Design the removable end piece for the tubular handle of a winch's shift lever. It keeps rain and mud out, gives the hand something to pull against with up to 120 N, and unscrews to give access to the spring inside.

The tube's end face is the datum. The tube is 25.4 mm outside and threaded 7/8-20 UNEF for 16 mm; its wall is only 1.6 mm there, so the joint is made hand-tight with thread lock. Inside, a post head of 18.8 mm diameter lies 14 mm below the datum, and a socket screw's head, 9.5 mm in diameter, stands on it up to 7.7 mm below the datum. Both are nearest when the handle is down. 300 pieces are made a year.

A hand pulling upward needs an edge to hold, so the head is 31.5 mm across and overhangs the tube by 3 mm all round. A sharp corner at the lower edge of this overhang could cut the fingers that pull on it, so the edge is rounded to 1 mm, which still leaves 2 mm of flat to hold. The head is 15 mm high, with a 3 mm radius on top for the palm. Its flat underside seats on the tube's end and keeps water out.

Below it, a threaded plug goes 13 mm into the tube and stops 1 mm above the post's head. The screw's head stands higher than that, so the plug has a recess 11 mm wide and 8 mm deep, which leaves 2.7 mm above the screw.

A 3 mm relief of 20.5 mm diameter under the head lets the thread run out and the face seat fully. The 10 mm of thread left is enough for a hand-tight joint. The piece is turned from 11SMnPb30 bar in one chucking, parted off and zinc plated.

CAD program (CadQuery, mm):

```python
"""Knob."""

import cadquery as cq

IN = 25.4
UNEF_78 = (22.23, IN / 20, 21)
KNOB_D = 31.5
KNOB_H = 15
PLUG_L = 13
PLUG_RELIEF = 3
PLUG_NECK = 20.5
PLUG_RECESS = (11, 8)

knob = (
    cq.Workplane("XY")
    .circle(KNOB_D / 2)
    .extrude(KNOB_H)
    .faces(">Z")
    .edges()
    .fillet(3)
    .faces("<Z")
    .edges()
    .fillet(1)  # the fingers pull on this edge
    .faces("<Z")
    .workplane()
    .circle(PLUG_NECK / 2)
    .extrude(PLUG_RELIEF)
    .faces("<Z")
    .workplane()
    .circle(UNEF_78[0] / 2)
    .extrude(PLUG_L - PLUG_RELIEF)
    .faces("<Z")
    .edges()
    .chamfer(1)
    .faces("<Z")
    .workplane()
    .hole(*PLUG_RECESS)
)

result = knob
```
